One part shall hold a robot's camera, buzzer and tag reader, so that they can be fitted on the bench. In mm from the floor midway between the drive wheels: x left, y rearward, z up.

- It goes up through the body's open bottom, then 10.5 forward. It is fixed under two shelf arms (underside z 112.4, outboard of x ±35.5) by M3 screws at (±40, −99).
- Two 45° stops start at (±38.5, −112.2) and run outward and back.
- Camera board 27 × 40.5 × 1.2: front at y −106, lens at z 146, top edge 8.5 above it. A 3 mm thick can on its back spans z 118.5 to 135.5. Two pin rows, 2.5 wide at x ±11.4, z 133 to 153.3, stand 8.5 out from its back; the lead soldered to the right one (x −11.4) reaches 16.5 out and needs a free way rearward. A clamp bar takes 2.2 tapping screws at x ±19, z 125, on faces at y −108.1.
- Buzzer 17 × 7: face y −102, x 24, z 142.5.
- Reader 60 × 40 × 1.6: front y −124, centre z 92; holes (−14.5, ±17), (22.5, ±12.5) from its centre.
- Camera seats reach 65 °C.
- A finger presses the lens with 20 N.
- 5 a year.

At 65 °C PLA would soften, so this is an ABS print. All three modules face forward. I put every seat on the front of a flat back, which lies on the printer's bed, and no seat needs support.

A 4 mm flange screws up against the shelf arms. Its bevelled front corners run into the 45° stops, which centre the part and end its travel.

The camera board stands on a sill between two cheeks. It rests on a pad at its foot and on a solid stop right behind the lens, and the spine is set back between them to clear the can. A 20 N push on the lens acts 33.6 mm above the flange and bends the 16 × 9.3 mm spine at 2.9 MPa, along the printed layers.

The buzzer sits in a cup with a slot for its lead. Four 7 mm posts bring the reader forward, and a 24 × 22 mm window opens the plate behind it.

The part in OpenSCAD (millimetres):

```openscad
// Module carrier. About the robot's origin; all its seats stand forward from its flat back.

$fn = 96;
eps = 0.01;

SIDES = [1, -1]; // left, right
M3_HOLE = 3.4;
TAP_PILOT = 1.7;
TAP_DEPTH = 5.5;
BOSS_D = 7;
PLAY = 0.2; // each side, round printed pieces
SHELF_Z = 112.4;
LENS_Z = 146;
BOARD_T = 1.6;
MODULE_T = 1.2;
CAMERA_Y = -106;
CAMERA_BOARD = [27, 40.5];
CAMERA_TOP = 8.5;
CAMERA_CAN_T = 3;
CLAMP_X = 19;
CLAMP_Z = 125;
CLAMP_H = 8;
CLAMP_T = 2;
FOAM_T = 2.1;
READER_Y = -124;
READER_Z = 92;
READER_HOLES = [[-14.5, 17], [-14.5, -17], [22.5, 12.5], [22.5, -12.5]];
BUZZER_AT = [24, -102, 142.5];
BUZZER_D = 17;
BUZZER_H = 7;
BUZZER_RING = 2;
CARRIER_BACK = -92;
CARRIER_T = 3;
SPINE_W = 16;
CARRIER_WINDOW = [24, 22];
FLANGE_HALF = 44.5;
FLANGE_FRONT = -112;
FLANGE_T = 4;
FLANGE_BEVEL = 6;
FLANGE_SCREW_AT = [40, -99];
CLAMP_Y = CAMERA_Y - FOAM_T;

front = CARRIER_BACK - CARRIER_T;
flange_z = SHELF_Z - FLANGE_T;
camera_back = CAMERA_Y + MODULE_T;
camera_top = LENS_Z + CAMERA_TOP;
camera_foot = camera_top - CAMERA_BOARD[1];
clamp_top = CLAMP_Z + CLAMP_H / 2;
cheek_x = CLAMP_X + CLAMP_H / 2;
buzzer_x = BUZZER_AT[0];
buzzer_z = BUZZER_AT[2];
cup_r = BUZZER_D / 2 + PLAY + BUZZER_RING;
right_x = READER_HOLES[1][0] - BOSS_D / 2;
right_z = READER_Z + READER_HOLES[1][1] - BOSS_D / 2;
left_x = READER_HOLES[3][0] + BOSS_D / 2;
left_z = READER_Z + READER_HOLES[3][1] - BOSS_D / 2;

function about(middle, size) = [middle - size / 2, middle + size / 2];

// A box between two values on each axis.
module block(xs, ys, zs) {
    translate([min(xs), min(ys), min(zs)])
        cube([abs(xs[1] - xs[0]), abs(ys[1] - ys[0]), abs(zs[1] - zs[0])]);
}

// A cylinder from a point, along y: way 1 is back, -1 is forward.
module rod(start, way, d, length) {
    translate(start) rotate([-90 * way, 0, 0]) cylinder(d = d, h = length);
}

// Extrudes an (x, z) profile forward from this y.
module across(y, amount) {
    translate([0, y, 0]) rotate([90, 0, 0]) linear_extrude(amount) children();
}

module plate() {
    across(CARRIER_BACK, CARRIER_T) difference() {
        polygon([
            [right_x, right_z], [left_x, left_z - 1], [left_x, flange_z],
            [buzzer_x + cup_r, flange_z], [buzzer_x + cup_r, buzzer_z], [buzzer_x, camera_top],
            [-SPINE_W / 2, camera_top], [-SPINE_W / 2, clamp_top], [-cheek_x, clamp_top],
            [-cheek_x, flange_z], [right_x, flange_z]
        ]);
        translate([(right_x + left_x) / 2, READER_Z])
            offset(r = 3) square([CARRIER_WINDOW[0] - 6, CARRIER_WINDOW[1] - 6], center = true);
    }
}

// flange, screwed up against the shelf's arms
module flange() {
    translate([0, 0, flange_z]) linear_extrude(FLANGE_T) difference() {
        polygon([
            [-FLANGE_HALF, CARRIER_BACK],
            [-FLANGE_HALF, FLANGE_FRONT + FLANGE_BEVEL],
            [-FLANGE_HALF + FLANGE_BEVEL, FLANGE_FRONT],
            [FLANGE_HALF - FLANGE_BEVEL, FLANGE_FRONT],
            [FLANGE_HALF, FLANGE_FRONT + FLANGE_BEVEL],
            [FLANGE_HALF, CARRIER_BACK]
        ]);
        for (s = SIDES)
            translate([s * FLANGE_SCREW_AT[0], FLANGE_SCREW_AT[1]]) circle(d = M3_HOLE);
    }
}

// the camera stands on a sill between two cheeks, and lies on a pad at its foot and on a stop right behind the lens
module camera_seat() {
    root = front + eps; // sunk into the plate
    base = SHELF_Z - eps; // sunk into the flange
    block(about(0, 2 * cheek_x), [CLAMP_Y, root], [base, camera_foot]);
    for (s = SIDES)
        block([s * (CAMERA_BOARD[0] / 2 + 1.5 * PLAY), s * cheek_x], [CLAMP_Y, root], [base, clamp_top]);
    block(about(0, SPINE_W), [camera_back + CAMERA_CAN_T + 0.5, root], [base, camera_top]);
    block(about(0, SPINE_W), [camera_back, root], [base, camera_foot + 3.5]);
    block(about(0, SPINE_W), [camera_back, root], [LENS_Z - CAMERA_TOP, camera_top]);
}

difference() {
    union() {
        plate();
        flange();
        camera_seat();
        // cup for the buzzer
        rod([buzzer_x, CARRIER_BACK, buzzer_z], -1, 2 * cup_r, CARRIER_T + BUZZER_H - 2);
        // posts for the tag reader
        for (p = READER_HOLES)
            rod([p[0], CARRIER_BACK, READER_Z + p[1]], -1, BOSS_D, CARRIER_BACK - READER_Y - BOARD_T);
    }
    // the buzzer's bore, with a slot for its lead
    rod([buzzer_x, front, buzzer_z], -1, BUZZER_D + 2 * PLAY, BUZZER_H);
    across(CARRIER_BACK + eps, CARRIER_T + 2 * eps)
        hull() for (s = SIDES) translate([buzzer_x + s * (14 - 6) / 2, buzzer_z]) circle(d = 6);
    // pilot holes
    for (p = READER_HOLES)
        rod([p[0], READER_Y, READER_Z + p[1]], 1, TAP_PILOT, TAP_DEPTH + CLAMP_T);
    for (s = SIDES)
        rod([s * CLAMP_X, CLAMP_Y - CLAMP_T, CLAMP_Z], 1, TAP_PILOT, TAP_DEPTH + CLAMP_T);
}
```
